In a small oil damper, a plunger is pushed into a tube and the escaping oil does the braking. Design the tube. Heights count from the shoulder on which it stands in its housing.

- Housing: 18 H7 bore; floor 5.5 mm thick with a 10 mm hole, which must be sealed. The housing turns round the tube by hand and has an oil channel from height 14.5 up, set 20 to 180 degrees from the tube's outlets. That angle must set the damping.
- Plunger: 13.97 mm, its lower edge effective from 27.8, stroke 10.2 mm. Resistance should rise in steps. A 13 mm spring stands under it at height 3.
- Below, from -7.5 to -14, a socket 12 x 8.8 mm must keep the tube from turning; one long side is 3.6 mm from the axis. Seen from above, the tube's outlets must lie 90 degrees clockwise from that side.
- Above: free up to 36.5.
- Oil must be filled from below.
- 140 bar in use, 355 bar at worst, 5 to 60 °C.
- 1,500 a year.

Damping depends on tiny passages staying true under pressure, so the tube is turned from 42CrMo4 and ground inside and out.

Three 1 mm orifices sit at heights 24, 21 and 15.5. The plunger shuts the first after 4.3 mm and the second after 7.3 mm; the third stays open. Each leads into a ring groove, 0.5 mm wide and 0.24 deep, which the housing's bore closes. Turning the housing changes how far the oil runs along the groove before it meets the channel. The groove is never shut.

With a 14 mm bore and 17.5 mm at the groove's floor, 355 bar gives 35.5 x (17.5² + 14²) / (17.5² - 14²) = 162 N/mm2 of hoop stress at the bore. The edges of the orifices see up to three times that, about 490 N/mm2, so the steel must be quenched and tempered: it then yields at 750 N/mm2 or more.

The 9.95 mm stem carries an O-ring inside the housing's floor and a circlip under it. One flat, 3.5 mm from the axis, fits the socket one way only. A 2 mm fill hole runs through the stem. A ball seals on the hole's lower edge, and an M4 thread takes the screw behind it.

The part in FreeCAD (millimetres):

```python
"""Pressure tube."""

import math
import FreeCAD as App
import Part
from FreeCAD import Vector

M4 = 4
M4_CORE = 3.3
EDGE = 0.3
LEAD_IN = 0.5
GROOVE_W = 2.1
GROOVE_DEEP = 1.2
PIVOT_CLIP = (9.6, 1, 1.1)
TUBE_D = 18
TUBE_BORE = 14
TUBE_L = 35.5
TUBE_FLOOR = 3
STEM_D = 10
STEM_L = 13
HOUSING_FLOOR = 5.5
TUBE_GROUND, STEM_TURNED = TUBE_D - 0.03, STEM_D - 0.05
TUBE_OUTSIDE = [(STEM_TURNED, -STEM_L, LEAD_IN), (STEM_TURNED, 0), (TUBE_GROUND, 0, LEAD_IN), (TUBE_GROUND, TUBE_L, EDGE)]
TUBE_INSIDE = [(TUBE_BORE, TUBE_FLOOR), (TUBE_BORE, TUBE_L, LEAD_IN)]
STEM_GROOVE = (STEM_D - 2 * GROOVE_DEEP, -3.8, GROOVE_W)
STEM_CLIP_GROOVE = (PIVOT_CLIP[0], -HOUSING_FLOOR - 0.1 - PIVOT_CLIP[2], PIVOT_CLIP[2])
STEM_FLAT, STEM_FLAT_L = 3.5, 6  # the stem has one flat, so it enters the socket one way only
FILL_WAY = 2
FILL_DRILL = 8.6
FILL_THREAD = 7.4
ORIFICE_D, ORIFICES = 1, (24, 21, 15.5)  # the plunger covers the first two in turn; the last stays open
THROTTLE_D, THROTTLE_W = 17.5, 0.5
THROTTLES = [(THROTTLE_D, z - THROTTLE_W / 2, THROTTLE_W) for z in ORIFICES]


def chamfered(points):
    """A turned outline as plain (diameter, height) points: a corner that has a third value is cut at 45 degrees."""
    out = []
    for k, (d, z, *cut) in enumerate(points):
        if not cut:
            out.append((d, z))
            continue
        for other in (points[k - 1], points[(k + 1) % len(points)]):
            run = math.hypot((other[0] - d) / 2, other[1] - z)
            out.append((d + (other[0] - d) * cut[0] / run, z + (other[1] - z) * cut[0] / run))
    return out


def half_section(outside, inside):
    """The face that is revolved about Z: between two outlines."""
    points = [Vector(d / 2, 0, z) for d, z in chamfered(outside + inside[::-1])]
    return Part.Face(Part.makePolygon(points + points[:1]))


def turned(section):
    """The solid of a half section."""
    return section.revolve(Vector(0, 0, 0), Vector(0, 0, 1), 360)


def groove_section(groove, from_d):
    """The face of a groove, from its floor out (or in) to the diameter from_d."""
    d, z, width = groove
    return half_section([(from_d, z), (from_d, z + width)], [(d, z), (d, z + width)])


def drilled(*steps, point=140):
    """The face of a blind hole that runs down from z = 0 in steps of (diameter, depth), and ends in the drill's point."""
    outline, top = [], 0
    for d, deep in steps:
        outline += [(d, -top), (d, -deep)]
        top = deep
    return half_section(outline, [(0, 0), (0, -top - d / 2 / math.tan(math.radians(point / 2)))])


UNDER = App.Placement(Vector(0, 0, -STEM_L), App.Rotation(Vector(1, 0, 0), 180))

tube = turned(half_section(TUBE_OUTSIDE, [(0, -STEM_L), (0, TUBE_FLOOR), *TUBE_INSIDE]))
for groove in (STEM_GROOVE, STEM_CLIP_GROOVE):
    tube = tube.cut(turned(groove_section(groove, STEM_D)))
for groove in THROTTLES:
    tube = tube.cut(turned(groove_section(groove, TUBE_D)))
tube = tube.cut(Part.makeBox(STEM_D, STEM_D, STEM_FLAT_L, Vector(-STEM_D / 2, STEM_FLAT, -STEM_L)))

# the ball seats on the fill hole's edge, where the tap drill's cone meets it
fill = turned(drilled((M4, FILL_THREAD), (M4_CORE, FILL_DRILL)))
tube = tube.cut(fill.transformed(UNDER.toMatrix()))
tube = tube.cut(Part.makeCylinder(FILL_WAY / 2, STEM_L + TUBE_L, Vector(0, 0, -STEM_L)))

for z in ORIFICES:
    tube = tube.cut(Part.makeCylinder(ORIFICE_D / 2, TUBE_D / 4, Vector(TUBE_D / 2, 0, z), Vector(-1, 0, 0)))

result = tube.removeSplitter()
Part.show(result)
```
